Join a gearmotor's shaft to a stock model-car wheel, so that pupils can fit both with hand tools. Measured from the gearbox face, the boss ends at 6 mm and the shaft at 21 mm; the shaft is 6 mm across, with a flat to 5.5 mm over its last 11 mm. The wheel's 12 mm hexagon socket is 4.5 mm deep with its floor at 28 mm, and an M4 screw comes through that floor by 5.5 mm; the joint carries 7 N of weight at 26.5 mm and up to 0.54 N m of torque, and 6,000 are used a year.

With a hexagon at one end and a round bore at the other, this is a lathe part from 12 mm hexagon bar, in free-cutting brass for the sake of its reamed bore and its threads.

It is 18 mm long and so starts 10 mm from the gearbox, 4 mm clear of the boss. The last 6 mm stay hexagonal, more than the socket's depth, so the wheel seats on its floor. The rest is turned to 11 mm.

The bore is reamed to 6 mm for 11.5 mm and takes 11 mm of shaft. M4 runs in from the other end, and the wheel screw's tip stops 1.5 mm short of the shaft.

One M4 hole right across, 6 mm from the end, holds two set screws, one of them on the flat. Its point is 2.5 mm across, so at full torque that one sees about 540 N mm / 1.25 mm = 430 N, on threads in a 2.5 mm wall.

CAD program (CadQuery, mm):

```python
"""Coupling, along z from its round end, which lies 10 mm from the gearbox face.
Reamed for the 6 mm shaft, two M4 set screws across, M4 in the hexagon's end.
The 2.5 mm wall holds a set screw against 3 kN; a stall puts 0.4 kN on the one at the flat."""

from math import cos, radians, tan
import cadquery as cq

HUB_HEX = 12
COUPLING_L = 18
COUPLING_D = 11
COUPLING_HEX_L = 6
COUPLING_BORE_L = 11.5
SET_SCREW_AT = 6
SHAFT_D = 6


def half_section(*points):
    """A closed outline of (radius, height), to be revolved about z."""
    return cq.Workplane("XZ").polyline(points).close()


def hexagon(flats, z=0):
    return cq.Workplane("XY", origin=(0, 0, z)).polygon(6, flats / cos(radians(30)))


HEX_CHAMFER = 30


def chamfered_bar(face_d, flats, start, end):
    """What the lathe leaves of a hexagon bar's corners."""
    rise = (flats - face_d / 2) * tan(radians(HEX_CHAMFER))
    return half_section((0, start), (face_d / 2, start), (flats, start + rise), (flats, end - rise), (face_d / 2, end), (0, end))


COUPLING_CHAMFER, COUPLING_FACE_D, COUPLING_DRILL_D, DRILL_POINT = 0.4, 11.5, 5.8, tan(radians(31))

neck, c = COUPLING_L - COUPLING_HEX_L, COUPLING_CHAMFER
reamed, drilled, floor = SHAFT_D / 2, COUPLING_DRILL_D / 2, COUPLING_BORE_L + 0.6

bore = half_section(
    (0, 0),
    (reamed + c, 0),
    (reamed, c),
    (reamed, COUPLING_BORE_L),
    (drilled, COUPLING_BORE_L),
    (drilled, floor),
    (2, floor + (drilled - 2) * DRILL_POINT),
    (2, COUPLING_L),
    (0, COUPLING_L),
).revolve(360, (0, 0, 0), (0, 1, 0))
set_screws = cq.Workplane("YZ", origin=(0, 0, SET_SCREW_AT)).circle(4 / 2).extrude(HUB_HEX, both=True)

coupling = (
    hexagon(HUB_HEX, neck)
    .extrude(COUPLING_HEX_L)
    .intersect(chamfered_bar(COUPLING_FACE_D, HUB_HEX, neck - HUB_HEX, COUPLING_L).revolve(360, (0, 0, 0), (0, 1, 0)))
    .union(cq.Workplane("XY").circle(COUPLING_D / 2).extrude(neck))
    .faces("<Z")
    .edges()
    .chamfer(c)
    .cut(bore)
    .cut(set_screws)
)

result = coupling
```
